Inside a submersible's spherical steel cabin, two supports carry the pilot's seat. Both are made alike. The cabin needs four a year for two craft.

Positions from the sphere's centre:
- The sphere's inside radius is 488 mm. Each support stands 140 mm ahead of the centre, or behind it, and is joined to the sphere.
- The seat rests on 3 mm sheets, whose underside is 300 mm below the centre, with M6 screws 155 mm to each side.
- The seat carries 1,100 N, over both supports.
- A release handle swings through the plane of the front support. It sweeps 122 mm to each side, between 361 and 376 mm below the centre.
- A guide plate for the handle, 330 mm wide, is joined to the front support from 377 to 389 mm below.
- A 4 mm lead passes 175 mm to each side, 345 mm below.

Dry air, some condensation.

A flat wall that fills the bottom of the sphere needs no legs or brackets. I cut it from 12 mm S355, which welds to the steel hull, and paint it. Its round edge has a radius of 465.5 mm, what the sphere measures at the wall's outer face less 0.1 mm for fitting. The top corners end in upright edges of 8 mm, as a feather edge would burn away in welding.

The handle needs a window. I make it 260 × 100 mm with 15 mm corners, which leaves 8 mm beside the handle at each end of its swing and solid metal at both sides for the guide plate.

The seat screws stand outside the window, over full plate. Their M6 threads go 15 mm into the top edge. The bar over the window is 35 mm deep. Even with the whole 1,100 N at its middle it bends with 1,100 × 260 / 4 / 2,450 = 29 MPa. Two 20 mm holes pass the leads.

The model, in build123d:

```python
"""Seat bearer. The release handle swings in its window; the pedal leads pass through the two holes.

Drawn flat: x runs across the craft, y up from the level of the sphere's centre, and z = 0 is the middle of the plate,
140 mm ahead of that centre or behind it. HULL_Z and BEARER_TOP are heights above the ground that the craft stands on."""

import math
from build123d import *

def chord(radius, offset):
    """Half the chord that lies so far from a circle's centre."""
    return math.sqrt(radius**2 - offset**2)


def at(point, z, x=None):
    return Location(Plane(origin=point, z_dir=z, x_dir=x))


def on(z, points):
    """Mouths of holes, or seats of screws, on a face that looks up."""
    return [Pos(x, y, z) for x, y in points]


Y = Vector(0, 1, 0)
SIDES = (1, -1)  # port, starboard
PITCH = {3: 0.5, 4: 0.7, 5: 0.8, 6: 1.0, 8: 1.25, 10: 1.5, 16: 1.5, 20: 1.5}  # M16 and M20 are fine, for connectors and valves
WELD_GAP = 0.1
HULL_Z = 660
HULL_R = 500
HULL_WALL = 12
HULL_IN = HULL_R - HULL_WALL
BEARER_T = 12
BEARER_Y = 140
BEARER_TOP = 360
SEAT_SCREW_X = 155


def outline(*points):
    """A face in XY through (x, y) or (x, y, corner radius)."""
    face = Face(Wire.make_polygon([(p[0], p[1], 0) for p in points]))
    face = face if face.normal_at().Z > 0 else Face(Wire.make_polygon([(p[0], p[1], 0) for p in points[::-1]]))
    for x, y, radius in (p for p in points if len(p) == 3):
        face = face.fillet_2d(radius, [face.vertices().sort_by_distance((x, y, 0))[0]])
    return face


def both_sides(*points):
    """An outline from its right half."""
    return outline(*points, *[(-p[0], *p[1:]) for p in points[::-1] if p[0]])


def rod(diameter, place, length):
    """A round bar that runs down from a place."""
    return Solid.make_cylinder(diameter / 2, length, Plane((0, 0, -length))).moved(place)


def holes(diameter, mouths, depth):
    add([rod(diameter, mouth * Pos(0, 0, 1), depth + 1) for mouth in mouths], mode=Mode.SUBTRACT)


def tapped(size, mouths, depth):
    """Blind threads, drilled three pitches deeper."""
    holes(size, mouths, depth)
    holes(round(size - PITCH[size] + 0.01, 1), mouths, depth + 3 * PITCH[size])


def bearer(radius, top, screw_x, window):
    """A floor that is welded into a round shell, with two threads in its upper edge."""
    with BuildPart() as p:
        with BuildSketch():
            Circle(radius)
            add(both_sides((chord(radius, top - 8), top), (chord(radius, top - 8), -radius - 1)), mode=Mode.INTERSECT)
            add(both_sides((window[0], top - 35, 15), (window[0], top - 35 - window[1], 15)), mode=Mode.SUBTRACT)
        extrude(amount=BEARER_T / 2, both=True)
        tapped(6, [at((side * screw_x, top, 0), Y) for side in SIDES], 15)
    return p.part


with BuildPart() as p:
    add(bearer(chord(HULL_IN, BEARER_Y + BEARER_T / 2) - WELD_GAP, BEARER_TOP - HULL_Z, SEAT_SCREW_X, (130, 100)))
    holes(20, on(BEARER_T / 2, [(side * 175, 315 - HULL_Z) for side in SIDES]), BEARER_T)

result = p.part
```
